Close the top of a mobile robot's drive unit, and keep its motor's electrical noise from the cables and boards close by.

- Datum: x from the robot's middle; "out" from its centre plane.
- The unit's two walls are centred 71 and 139 mm out, 8 mm thick, and end at x = ±210. Their tops are level.
- M4 threads in the walls: inner at x = ±20, ±80 and ±192; outer at x = ±60 and ±180.
- The motor is 42 mm across, its axis at x = 155, 28 mm below the wall tops. Its brushed part runs from 12 mm out to 55 mm beyond the centre plane. The next unit starts 67 mm beyond.
- The motor's clamp screws sit 25 mm each side of its axis, their heads 57 mm out. A hex key must reach them from inboard.
- A 7 mm screw head on the inner wall at x = 155 is turned from above.
- Two M4 posts for an electronics platform stand at x = ±127, 88 mm out.
- 8 a year.

One piece of 2 mm 5052 sheet does both jobs. The flat part covers the two walls, and a tongue 44 mm wide runs on over the motor. Its sides fold down as a screen. Being one with the lid, the screen is bonded to the frame through the lid's screws and needs no fixing of its own.

The folded sides stand 3 mm clear of the motor and reach 48 mm down from the lid's top, past most of its 42 mm diameter. They run from 25 mm out to 58 mm beyond the centre plane, so the whole brushed part lies between them. They start no further out because the clamp screws are in line with them: this leaves 32 mm in front of the heads for the short arm of a key.

The platform's posts screw into two clinch nuts, since 2 mm of aluminium is too thin for an M4 thread. An 8 mm hole lets the jack screw's head through. The sheet is laser cut and needs two folds.

The part in FreeCAD (millimetres):

```python
"""Module lid."""

import math
import FreeCAD as App
import Part
from FreeCAD import Vector

WHEEL_D = 100
AXLE_Z, AXLE_PITCH = WHEEL_D / 2, 155
BODY_X, WALL_T = 210, 8
OUTER_OUT, INNER_OUT = 143, 67  # the module's two faces
FRAME_SCREWS_X = (-180, -60, 60, 180)
LID_SCREWS_X = (-192, -80, 80, 192)
CLAMP_SCREW_X = 20
PLATFORM_POST_X = 127
PLATFORM_POST_OUT = 88
OUTER_MID, INNER_MID = OUTER_OUT - WALL_T / 2, INNER_OUT + WALL_T / 2
MOTOR_REACH = 49.8
MOTOR_AT = (AXLE_PITCH, AXLE_Z + MOTOR_REACH)
SCREEN_W, SCREEN_START, SCREEN_END, SCREEN_LEG = 44, -25, 58, 44
SHEET = 2
CLEARANCE = {2.5: 2.9, 3: 3.4, 4: 4.5, 5: 5.5, 6: 6.6}
CLINCH_HOLE = {3: 4.2, 4: 5.4}


def bores(diameter, points, z):
    """Holes that start at height z of a plate; they run down to its underside."""
    return [Part.makeCylinder(diameter / 2, z, Vector(x, y, 0)) for x, y in points]


def flange(a, b, leg, t=SHEET, radius=SHEET):
    """Folds a flange down along the edge from a to b of a sheet that lies on z = 0, left of that edge."""
    start, end = Vector(*a, 0), Vector(*b, 0)
    along = (end - start).normalize()
    side = Vector(along.y, -along.x, 0)

    def point(out, z):
        return start + side * out + Vector(0, 0, z)

    def knee(r):
        half = r * math.sin(math.pi / 4)
        return Part.Arc(point(0, r - radius), point(half, half - radius), point(r, -radius)).toShape()

    inner, outer = radius, radius + t
    straight = Part.makePolygon([
        point(outer, -radius),
        point(outer, -radius - leg),
        point(inner, -radius - leg),
        point(inner, -radius),
    ])
    edge = Part.LineSegment(point(0, 0), point(0, t)).toShape()
    profile = Part.Wire([edge, knee(outer)] + straight.Edges + [knee(inner)])
    return Part.Face(profile).extrude(end - start)


def span(x0, x1, y0, y1):
    """A rectangle of sheet between limits."""
    return Part.makeBox(x1 - x0, y1 - y0, SHEET, Vector(x0, y0, 0))


def both_x(points):
    return [(s * x, y) for x, y in points for s in (-1, 1)]


FRAME_SCREWS = [(x, -OUTER_MID) for x in FRAME_SCREWS_X]
PLATFORM_POSTS = both_x([(PLATFORM_POST_X, -PLATFORM_POST_OUT)])
CLAMP_SCREWS, LID_SCREWS = both_x([(CLAMP_SCREW_X, -INNER_MID)]), [(x, -INNER_MID) for x in LID_SCREWS_X]
MOTOR_JACK, JACK_ACCESS_D = (MOTOR_AT[0], -INNER_MID), 8
MODULE_LID_HOLES = (
    bores(CLEARANCE[4], FRAME_SCREWS + LID_SCREWS + CLAMP_SCREWS, SHEET)
    + bores(CLINCH_HOLE[4], PLATFORM_POSTS, SHEET)
    + bores(JACK_ACCESS_D, [MOTOR_JACK], SHEET)
)

near, far = MOTOR_AT[0] - SCREEN_W / 2, MOTOR_AT[0] + SCREEN_W / 2
lid = span(-BODY_X + 0.3, BODY_X - 0.3, -OUTER_OUT, -INNER_OUT)
lid = lid.multiFuse([
    span(near, far, -INNER_OUT, SCREEN_END),
    flange((far, SCREEN_START), (far, SCREEN_END), SCREEN_LEG),
    flange((near, SCREEN_END), (near, SCREEN_START), SCREEN_LEG),
]).removeSplitter()
lid = lid.cut(MODULE_LID_HOLES)

result = lid
Part.show(result)
```
